Two compartments side by side in a delivery robot share this lining, which must keep a spilt 250 ml cup in the compartment where it fell while the robot stands level. Measure from the middle of the steel shelf's front edge. The lining lies on a 4 mm foam mat on the shelf, with M4 nuts 150 mm to either side, 27 and 302 mm back. Frame and nuts leave 189 mm to either side and 429 mm to the rear, and 1 mm more near the top, with 90 mm rear corners. The plate above is 258.5 mm over the shelf; foam tape under it, 6 mm high, lies 182 to 190 mm from the middle and should be squeezed by a third. A channel 8 mm wide for a removable partition runs back along the middle and must stand 5 mm clear of the floor. Goods weigh 25 kg. 1,000 a year.

What's asked is a seamless tray with walls, open to the front. Vacuum forming makes it in one piece from ABS sheet with a tool far cheaper than an injection mould of this size. The sheet must be 10 mm thick to leave the 3 mm drawn: an opening of 0.168 m² is stretched to 0.55 m² of floor and walls, with the front wall that is trimmed off, so the sheet thins 3.3 times. A 3 mm sheet would end at 0.9 mm. These are averages; the corners of the floor come out thinner.

A 5 mm sill along the front and a 5 mm ridge down the middle turn the floor into two trays. Each holds roughly 167 × 400 × 5 mm, about 0.3 l. The ridge's flat top also carries the partition's channel.

The walls lean out by 1° to leave the tool. At the rim they stand 189.4 mm from the middle, just inside the frame's nuts and under the tape. The height of 250.5 mm leaves 4 mm for the 6 mm tape.

The floor meets the walls in a 7 mm radius that a cloth can follow. The four 5.5 mm holes suit M4 screws with sealing rings. The mat backs the floor under the goods.

The model, in OpenSCAD:

```openscad
// Upper liner. z = 0 is its underside, 4 mm over the shelf; the shelf's front edge lies at y = -212, and y runs to the rear.

$fn = 240;
eps = 0.01;

SIDES = [1, -1];
DRAFT = 1;
FLOAT_HOLE = 5.5;  // lets the lining grow round an M4 screw
BAY_FRONT = -212;
BAY_W = 180;
BAY_DEPTH = 422;
LINER_H = 250.5;
LINER_R = 86;
LINER_T = 3;
SILL_H = 5;
LINER_SCREWS = [for (s = SIDES, y = [-185, 90]) [s * 150, y]];
DIVIDER_T = 4;

function arc(centre, r, from, to, steps = 24) =
    [for (k = [0 : steps]) let (a = from + (to - from) * k / steps)
        centre + r * [cos(a), sin(a)]];

// The rising flank of a sill or ridge, with a rounded foot and crest, moved out by inset.
function flank(foot, foot_r, crest, crest_r, inset) =
    let (a = atan2(SILL_H, foot - crest))
    concat(
        arc([foot + foot_r * tan(a / 2), foot_r], foot_r - inset, -90, -90 - a),
        arc([crest - crest_r * tan(a / 2), SILL_H - crest_r], crest_r + inset, 90 - a, 90)
    );

// Half section of the tub, from the axis of a rear corner to the drafted wall.
module wall_section(inset) {
    r = LINER_R - inset;
    bottom_r = 10 - inset;
    centre = [r + bottom_r * tan(DRAFT) - bottom_r / cos(DRAFT), inset + bottom_r];
    polygon(concat(
        [[0, inset]],
        arc(centre, bottom_r, -90, -DRAFT),
        [[r + LINER_H * tan(DRAFT), inset + LINER_H], [0, inset + LINER_H]]
    ));
}

module tub(inset, front) {
    corner_x = BAY_W + DIVIDER_T / 2 + LINER_T - LINER_R;
    corner_y = BAY_FRONT + BAY_DEPTH + LINER_T - LINER_R;
    hull()
        for (side = [0, 1])
            mirror([side, 0, 0]) {
                translate([corner_x, corner_y, 0])
                    rotate_extrude()
                        wall_section(inset);
                translate([corner_x, front + 1, 0])
                    rotate([90, 0, 0])
                        linear_extrude(1)
                            wall_section(inset);
            }
}

module sill(inset) {
    edge = flank(8, 5, 4, 2, inset);
    translate([-300, BAY_FRONT, 0])
        rotate([90, 0, 90])
            linear_extrude(600)
                polygon(concat(
                    [[-88, -5], [edge[0][0], -5]],
                    edge,
                    [[-88, SILL_H + inset]]
                ));
}

module ridge(inset) {
    right = flank(13, 6, 7, 3, inset);
    left = [for (k = [len(right) - 1 : -1 : 0]) [-right[k][0], right[k][1]]];
    translate([0, 300, 0])
        rotate([90, 0, 0])
            linear_extrude(600)
                polygon(concat(
                    [[right[0][0], -5]],
                    right,
                    left,
                    [[-right[0][0], -5]]
                ));
}

// A sill along the front and a ridge under the divider make each bay's floor a tray for 0.3 l.
module liner_body(inset, front) {
    difference() {
        tub(inset, front);
        sill(inset);
        ridge(inset);
    }
}

module upper_liner() {
    difference() {
        liner_body(0, BAY_FRONT);
        liner_body(LINER_T, BAY_FRONT - 20);
        for (place = LINER_SCREWS)
            translate([place[0], place[1], -eps])
                cylinder(d = FLOAT_HOLE, h = LINER_T + 2 * eps);
    }
}

upper_liner();
```
